Please design the inner lid that closes a pool toy's cell bay; 200,000 a year. X runs aft, Y sideways from the centre plane, Z up.

The ABS belly's flat deck faces down at Z = 7. Its bay opening spans X 31 to 81, is 26 wide with 3 mm corners, and is 12 deep. A 1.5 mm soft cord lies in a 1.1 mm deep groove, centred 2.1 mm outside the opening. M2 inserts start at Z = 9, up 4.5 mm recesses, at (24.3, ±9) and (87.7, ±10.5).

The lid carries a steel plate, 48 x 22 x 3.42 mm with 2.5 mm corners, from X = 32.3, underside at Z = 4.3. It also centres a cell 20.5 mm wide. An outer cover's 6.4 mm wide hook passes up behind X = 90.7 and must catch forward over an edge at Z = 11. The deck has a pocket for both, from X = 88.8 to 93.7, 8.4 mm wide and up to Z = 14.9. Stay within Y = ±17.5, and above Z = 2.

Owners open it at every charge, by the pool, and must not lose screws.

The lid has to press the cord evenly, hold the plate and keep its screws. Injection-moulded ABS gives all of this in one piece from a two-plate tool.

The plate under the deck is 2.4 mm thick and reaches 3.8 mm outside the bay, past the groove. Closed, it squeezes the cord by 0.4 mm in 1.5, or 27%. Crossed ribs outside and two 8 mm high walls inside the bay keep it from bowing off the cord. The walls also centre the cell to about 1 mm. The steel lies in a tray with 0.1 mm of play a side and 1.2 mm walls. It is glued in, as the tray is open at the top and nothing else holds the steel once the lid is off.

Four ears carry 4.2 mm spigots that enter the recesses and bear on the inserts, which sets the closed height. I use screws with a 1.4 mm neck. Their thread is wound once through a 1.75 mm hole and then draws back into a 3 mm deep pocket in the spigot, so a loosened screw stays with the lid. A 1.5 mm thick ledge, 7 mm wide, rises to Z = 11 for the hook.

The part in FreeCAD (millimetres):

```python
"""Cell lid."""

import math
import FreeCAD as App
import Part
from FreeCAD import Vector

RIB = 1.1
DRAFT = 1.0
LEAST_DRAFT = 0.7
SCREW_D = 2.0
WELL_D = 4.4
SIDES = (1, -1)  # right, left
BAY_X = (31, 81)
BAY_W = 26
BAY_R = 3
DECK_Z = 7
CELL_X = 64.5
LID_T, LID_OUT, LID_SEAT_T, LID_EAR_W = 2.4, 3.8, 1.8, 6.2
LID_WALL_Y, LID_WALL_T, LID_WALL_H, LID_RIB_Z = 11.95, 1.3, 8, 2.6
SPIGOT_D, SPIGOT_H = 4.2, 2  # a spigot on top of each ear pilots the lid, and bears on its insert
LID_THREAD_L = 3
KEEPER_D = 1.75
INSERT_Z = DECK_Z + SPIGOT_H
LID_SCREWS = [(x, s * y) for x, y in ((24.3, 9), (87.7, 10.5)) for s in SIDES]
LATCH_X = 90.7
LATCH_W = 7
LATCH_Z = 11
BALLAST, BALLAST_R, BALLAST_Z, TRAY_WALL = (48, 22, 3.42), 2.5, 4.3, 1.2  # a steel plate in the cell lid
BALLAST_X = (BAY_X[1] - 0.7 - BALLAST[0], BAY_X[1] - 0.7)
BALLAST_TOP = BALLAST_Z + BALLAST[2]


def slope(degrees):
    return math.tan(math.radians(degrees))


def block(x, y, z):
    """A box between two values of each of x, y and z."""
    return Part.makeBox(*(abs(b - a) for a, b in (x, y, z)), Vector(min(x), min(y), min(z)))


def post(x, y, foot, top, d, draft=LEAST_DRAFT):
    """A round post or core pin, d across at its free end top, thicker toward its foot."""
    way = math.copysign(1, top - foot)
    return Part.makeCone(d / 2 + slope(draft) * abs(top - foot), d / 2, abs(top - foot), Vector(x, y, foot), Vector(0, 0, way))


def rib(x, y, foot, top, draft=0.6):
    """A drafted rib that measures x by y at its free edge top."""
    more = slope(draft) * abs(top - foot)
    rims = []
    for z, m in ((foot, more), (top, 0)):
        x0, x1, y0, y1 = min(x) - m, max(x) + m, min(y) - m, max(y) + m
        rims.append(Part.makePolygon([Vector(x0, y0, z), Vector(x1, y0, z), Vector(x1, y1, z), Vector(x0, y1, z), Vector(x0, y0, z)]))
    return Part.makeLoft(rims, True, True)


def around(middle, size):
    return middle - size / 2, middle + size / 2


def slot(a, b, width, z, height):
    """A slot with its round ends centred on a and b, extruded up from z."""
    a, b = Vector(a[0], a[1], z), Vector(b[0], b[1], z)
    along = (b - a).normalize() * (width / 2)
    side = Vector(-along.y, along.x, 0)
    edges = [
        Part.LineSegment(a - side, b - side).toShape(),
        Part.Arc(b - side, b + along, b + side).toShape(),
        Part.LineSegment(b + side, a + side).toShape(),
        Part.Arc(a + side, a - along, a - side).toShape(),
    ]
    return Part.Face(Part.Wire(edges)).extrude(Vector(0, 0, height))


def rounded_plan(x, width, radius, out, z):
    """A rectangle with round corners on the centre line, grown by out, at height z."""
    r = radius + out
    x0, x1, y1 = x[0] - out + r, x[1] + out - r, width / 2 + out - r
    centres = [(x1, y1), (x0, y1), (x0, -y1), (x1, -y1)]
    arcs = [Part.makeCircle(r, Vector(cx, cy, z), Vector(0, 0, 1), 90 * i, 90 * i + 90) for i, (cx, cy) in enumerate(centres)]
    edges = []
    for i, arc in enumerate(arcs):
        edges.append(Part.makeLine(arcs[i - 1].valueAt(arcs[i - 1].LastParameter), arc.valueAt(arc.FirstParameter)))
        edges.append(arc)
    return Part.Wire(edges)


def bay_plan(out, z):
    return rounded_plan(BAY_X, BAY_W, BAY_R, out, z)


def ballast_plan(out, z):
    return rounded_plan(BALLAST_X, BALLAST[1], BALLAST_R, out, z)


def prism(plan, out, start, end, draft=0):
    """A plan that is true at height start, drawn to end and narrowing by the draft."""
    less = slope(draft) * abs(end - start)
    return Part.makeLoft([plan(out, start), plan(out - less, end)], True, True)


face = DECK_Z - LID_T
lid = Part.Face(bay_plan(LID_OUT, face)).extrude(Vector(0, 0, LID_T))
ears = []
for x, y in LID_SCREWS:
    middle = x + math.copysign(1.5, CELL_X - x)
    ears.append(slot((middle - 1.5, y), (middle + 1.5, y), LID_EAR_W, face, LID_T))
tongue = block((LATCH_X - 8, LATCH_X), around(0, LATCH_W), (face, DECK_Z))
lid = lid.multiFuse(ears + [tongue]).removeSplitter()

# the ballast's tray, crossed ribs outside, and the ledge that the cover's latch catches
tray = prism(ballast_plan, 0.1 + TRAY_WALL, face, BALLAST_Z - TRAY_WALL, DRAFT)
middle = sum(BAY_X) / 2
end = BAY_X[1] - 1
ribs = [slot((2 * middle - end, -s * 9), (end, s * 9), RIB, LID_RIB_Z, face - LID_RIB_Z) for s in SIDES]
# two walls stand in the bay: they centre the cell, and keep the lid from bowing off its seal
walls = [rib((BAY_X[0] + BAY_R, BAY_X[1] - BAY_R), around(s * LID_WALL_Y, LID_WALL_T), DECK_Z, DECK_Z + LID_WALL_H) for s in SIDES]
lid = lid.multiFuse([tray] + ribs + walls).removeSplitter()
lid = lid.cut(prism(ballast_plan, 0.1, BALLAST_Z, BALLAST_TOP, -LEAST_DRAFT))
ledge = block((LATCH_X - 1.5, LATCH_X), around(0, LATCH_W), (DECK_Z, LATCH_Z))

# a loosened screw's thread draws back into its spigot, and stops above the keeper hole
spigots = [post(x, y, DECK_Z, INSERT_Z, SPIGOT_D) for x, y in LID_SCREWS]
lid = lid.multiFuse([ledge] + spigots).removeSplitter()
for x, y in LID_SCREWS:
    lid = lid.cut(Part.makeCylinder(WELL_D / 2, LID_T - LID_SEAT_T, Vector(x, y, face)))
    lid = lid.cut(Part.makeCylinder(KEEPER_D / 2, LID_T, Vector(x, y, face)))
    lid = lid.cut(post(x, y, INSERT_Z, INSERT_Z - LID_THREAD_L, SCREW_D + 0.2))

result = lid.removeSplitter()
Part.show(result)
```
